- Main knob of a receiver, turned by hand through 300 degrees and by a motor behind it; it must show its setting.
- Datum: panel face z 0, forward positive, on the shaft's axis.
- Shaft: 6 mm, 4.5 mm across its flat, flatted from z 3.5 to its tip at z 11. The control's threaded bush ends at z 2.5.
- Grip: a bought ring clip for an 8.3 mm hub, 3.5 mm long. Pushed on and pulled off by hand.
- Panel: round well, 49 mm across and 2 mm deep. Scale dots on a 27.5 mm radius.
- Marker: a coloured pip with a 3 mm stem and a 4.4 mm flange behind, at seven o'clock when the volume is lowest; the shaft's flat then faces down.
- 60,000 a year.

The knob is seen and handled more than anything else on the front, so its ABS moulding parts at the skirt's rim, hidden 1 mm down in the well. The gate is there too.

The skirt is 48 mm across, 0.5 mm clear of the well all round, and brings the knob close to the scale. Above it the grip narrows to about 42 mm and stands 20 mm proud. Walls and top are about 2 mm thick, with four ribs under the top.

The hub starts at z 4, clear of the bush. Its flatted bore is 7 mm long and 0.04 mm over the shaft's size: 6.04 mm, and 4.54 mm across its flat. Three slits free two fingers, which the ring clip closes on the shaft, so the flat carries the torque and the spring only holds the knob on. The bore itself must not grip: the slits are 4.4 mm long, so its last 2.6 mm is a closed ring, which at 0.09 mm under size would take some 130 N to push on or pull off (friction 0.3) and keep about 30 MPa in the ABS. Its limits are therefore 6.00 to 6.08 mm, and 4.50 to 4.58 mm across its flat, which ABS moulding can hold; the ring clip closes the fingers on the shaft and takes up the play.

The pip's 3.1 mm hole lies on a 16 mm radius, at seven o'clock when the flat faces down.

The part in FreeCAD (millimetres):

```python
"""Volume knob."""

import math
import FreeCAD as App
import Part
from FreeCAD import Vector

DRAFT = 1
VOLUME_D = 48
VOLUME_H = 20
POINTER_R = 16
SWEEP = 300
SHAFT_D = 6
SHAFT_FLAT = 4.5
HUB_D = 8.3
VOLUME_HUB = 4
HUB_BORE = 7


def dial(centre, radius, angle):
    """The point at so many degrees clockwise from twelve o'clock."""
    return centre[0] + radius * math.sin(math.radians(angle)), centre[1] + radius * math.cos(math.radians(angle))


def flatted(d=SHAFT_D):
    """The section of a control's shaft."""
    flat = SHAFT_D / 2 - SHAFT_FLAT + (SHAFT_D - d) / 2
    x = math.sqrt((d / 2) ** 2 - flat ** 2)
    a, b = Vector(-x, flat, 0), Vector(x, flat, 0)
    arc = Part.Arc(a, Vector(0, d / 2, 0), b).toShape()
    return Part.Face(Part.Wire([arc, Part.makeLine(b, a)]))


def drafted(length, width, height):
    """A block standing on the origin, its four sides drafted inwards."""
    x, y = length / 2, width / 2
    t = height * math.tan(math.radians(DRAFT))
    block = Part.makeWedge(-x, 0, -y, -y + t, -x + t, x, height, y, y - t, x - t)
    return block.rotated(Vector(0, 0, 0), Vector(1, 0, 0), 90)


def hub_room(mouth, end):
    """A knob's flatted bore, cored beyond the shaft's end. Three slits leave two fingers, which the ring spring shuts on the shaft."""
    bore = flatted(SHAFT_D + 0.04).extrude(Vector(0, 0, HUB_BORE))  # slides on: beyond the slits it is a closed ring
    bore = bore.translated(Vector(0, 0, mouth))
    slits = [
        drafted(HUB_D + 1, 1.2, 4.4).translated(Vector(0, 0, mouth)),
        drafted(1.2, HUB_D / 2 + 0.5, 4.4).translated(Vector(0, (HUB_D / 2 + 0.5) / 2, mouth)),
    ]
    core = Part.makeCone(1.9, 1.8, end - mouth - HUB_BORE, Vector(0, 0.7, mouth + HUB_BORE))
    return bore.multiFuse(slits + [core])


r, h = VOLUME_D / 2, VOLUME_H
points = [(0, h), (0, h - 2), (r - 5.3, h - 2), (r - 4.6, 1.8), (r - 2.1, 1), (r - 2, -1), (r, -1), (r - 0.1, 2.5), (r - 2.5, 3.5), (r - 3.3, h), (0, h)]
section = Part.Face(Part.makePolygon([Vector(x, 0, z) for x, z in points]))
knob = section.revolve(Vector(0, 0, 0), Vector(0, 0, 1), 360)
rims = [e for e in knob.Edges if e.isClosed() and e.BoundBox.XMax > r - 4 and e.BoundBox.ZMin > 2]
knob = knob.makeFillet(1.2, rims)

hub = Part.makeCone(HUB_D / 2 - 0.05, HUB_D / 2 + 0.1, h - 2 - VOLUME_HUB, Vector(0, 0, VOLUME_HUB))

# ribs
rib = drafted(r - 8, 1.3, 6).rotated(Vector(0, 0, 0), Vector(1, 0, 0), 180)
rib = rib.translated(Vector(r / 2 - 0.5, 0, h - 2))
ribs = [rib.rotated(Vector(0, 0, 0), Vector(0, 0, 1), angle) for angle in (0, 90, 180, 270)]
knob = knob.multiFuse([hub] + ribs).cut(hub_room(VOLUME_HUB, h - 2))

pointer = Part.makeCylinder(1.55, 2, Vector(*dial((0, 0), POINTER_R, -SWEEP / 2), h - 2))
result = knob.cut(pointer).removeSplitter()
Part.show(result)
```
